Please close the underside of the sharpener's housing. The cover has to come off for service and carries nothing.

Measure from the housing's centre. The front and rear panels end in inward flanges, 12 mm above the bench and 184 mm long, with outer edges at ±122 mm. They have 3.3 mm pilot holes for 4.2 mm tapping screws at ±70 mm across and ±110 mm front to rear. Two drain pipes, 20 mm outside, come down through the floor at ±50 mm across, 68 mm toward the front, and end 7 mm above the bench. The motor inside draws 190 W and needs cooling air from below; the rear panel has outlets. No opening may admit a 12 mm finger. The bench is often wet. Quantity: 4,000 a year.

With no load to carry, a flat sheet is enough: 1.5 mm DC01, laser cut and powder coated against the wet bench. It needs no bends and no tool. Coated all over, though, the plate has paint under the screw heads, so nothing sure ties it to the earthed housing, and a mains lead that came loose could make it live. I therefore have a 9 mm circle round each of the two rear screw holes, the ones farther from the drains, masked on the underside. The 8 mm heads bear on bare steel there, even with a screw half a millimetre off centre, and the screws' threads cut into that of the rear flange. A smear of grease under these two heads, renewed whenever the cover has been off, keeps rust out of the joint.

The plate is 184 x 236 mm, which laps both flanges and stays 4 mm inside the housing's front and rear faces. Four 5.2 mm holes give the tapping screws half a millimetre of play all round. The pipes pass through 22 mm holes with 1 mm of clearance, so they need not line up exactly. Ten slots of 50 x 4 mm let air in. They lie in the rear half, away from the pipes' outlets, and are far too narrow for a finger.

The model, in FreeCAD:

```python
"""Bottom plate."""

import FreeCAD as App
import Part
from FreeCAD import Vector

HALF_D = 122
SKIN_T = 1.5
RETURN_X = 92
VENT_L, VENT_W, VENT_PITCH = 50, 4, 10
BOTTOM_SCREWS = [(x, y) for x in (-70, 70) for y in (-110, 110)]
LEG_X = 50
LEG_Y = -68
PIPE_D = 20


def slot(x, y):
    r = VENT_W / 2
    s = VENT_L / 2 - r
    edges = [
        Part.LineSegment(Vector(x - s, y - r, 0), Vector(x + s, y - r, 0)),
        Part.Arc(Vector(x + s, y - r, 0), Vector(x + s + r, y, 0), Vector(x + s, y + r, 0)),
        Part.LineSegment(Vector(x + s, y + r, 0), Vector(x - s, y + r, 0)),
        Part.Arc(Vector(x - s, y + r, 0), Vector(x - s - r, y, 0), Vector(x - s, y - r, 0)),
    ]
    wire = Part.Wire([e.toShape() for e in edges])
    return Part.Face(wire).extrude(Vector(0, 0, SKIN_T))


width, depth = 2 * RETURN_X, 2 * HALF_D - 8
plate = Part.makeBox(width, depth, SKIN_T, Vector(-width / 2, -depth / 2, 0))
corners = [e for e in plate.Edges if e.BoundBox.ZLength > SKIN_T / 2]
plate = plate.makeFillet(4, corners)

# Round the two rear holes (y > 0), 9 mm circles on the underside stay free of powder coat, to earth the plate
screw_holes = [Part.makeCylinder(2.6, SKIN_T, Vector(x, y, 0)) for x, y in BOTTOM_SCREWS]
leg_holes = [
    Part.makeCylinder(PIPE_D / 2 + 1, SKIN_T, Vector(x, LEG_Y, 0)) for x in (-LEG_X, LEG_X)
]
vents = [
    slot(x, 40 + i * VENT_PITCH)
    for x in (-(VENT_L + 20) / 2, (VENT_L + 20) / 2)
    for i in range(-2, 3)
]

result = plate.cut(screw_holes + leg_holes + vents)
Part.show(result)
```
